A motor turns the elbow of a water monitor. At each end of its range, a lug on the elbow must run against a fixed post. Heights are from the face on which the post stands.

- Post: 12 mm across, 15 high, its axis 62 from the turning axis.
- Elbow's flange: aluminium 6061, 110 mm across, from 12 to 22 high. The lug sits on its rim.
- Just below it, from 2 to 12, turns a flange of 109 mm, which must stay free to unbolt.
- Screw heads lie on top of the elbow's flange, from 22 up.
- Five more screw heads stand 6 high on the post's face, 61 from the turning axis; the lug must pass over them.
- Torque at the stop: 100 N m.
- Spray, grit and frost.
- Two for each of two joints; 100 a year.

At the post's radius the torque becomes 100 / 0.062 = 1.6 kN. The lug is a small block of 6061, the same alloy as the flange, so the two weld together. It is laser-cut from 12 mm plate.

Its inner end is cut to a radius of 55 mm and lies flat against the rim. From there it reaches out to 68 mm, the far side of the post. It is 20 mm wide.

In height it spans 8 to 20. The upper 8 mm sits on the rim and takes the weld, below the screw heads. The lower 4 mm hangs past the joint, half a millimetre clear of the lower flange, which stays free, and passes 2 mm above the screw heads on the post's face. This gives 7 mm of overlap with the post. The lug only lies against the rim, so the weld carries it all: a 3 mm fillet up each side, 8 mm long and 2 mm through the throat, 32 mm2 for the two. The push gives 1,613 / 32 = 50 MPa. Its lever of 7 mm from the rim adds 1,613 x 7 / 20 / 16 = 35 MPa, and its line, 4.5 mm below the middle of the weld, 1,613 x 4.5 / 20 / 16 = 23 MPa. These act at right angles to each other and make 66 MPa together. Weld metal of 5356 filler shears at about 115 MPa. But a fillet shorter than four times its leg is largely start and crater, and counts only with a quarter of its length as its leg: 2 mm instead of 3, which makes 66 x 3 / 2 = 99 MPa, too close for a stop. So the bead must run on from one side to the other over the lug's top edge, with a leg of 2 mm there, up to the top of the flange and no higher. In one piece it is 8 + 20 + 8 = 36 mm long and counts in full, and the sides hold at 66 MPa even without the top's help. The side fillets must be flat and no larger: at the stop the post comes within 0.4 mm of them.

The part in CadQuery (millimetres):

```python
"""Stop lug. Welded on the rim of the elbow's flange (SOCKET_D); it points along x.

The turning axis is z. The lug's top is z = 0, which lies 20 above the face on which the post stands.
"""

import cadquery as cq

SOCKET_D = 110
STOP_LUG_W = 20
STOP_LUG_T = 12
STOP_LUG_R = 68

lug = (
    cq.Workplane("XY")
    .moveTo(STOP_LUG_R / 2, 0)
    .rect(STOP_LUG_R, STOP_LUG_W)
    .extrude(-STOP_LUG_T)
    .edges("|Z and >X")
    .fillet(2)
    .cut(cq.Workplane("XY").circle(SOCKET_D / 2).extrude(-STOP_LUG_T))
)

result = lug
```
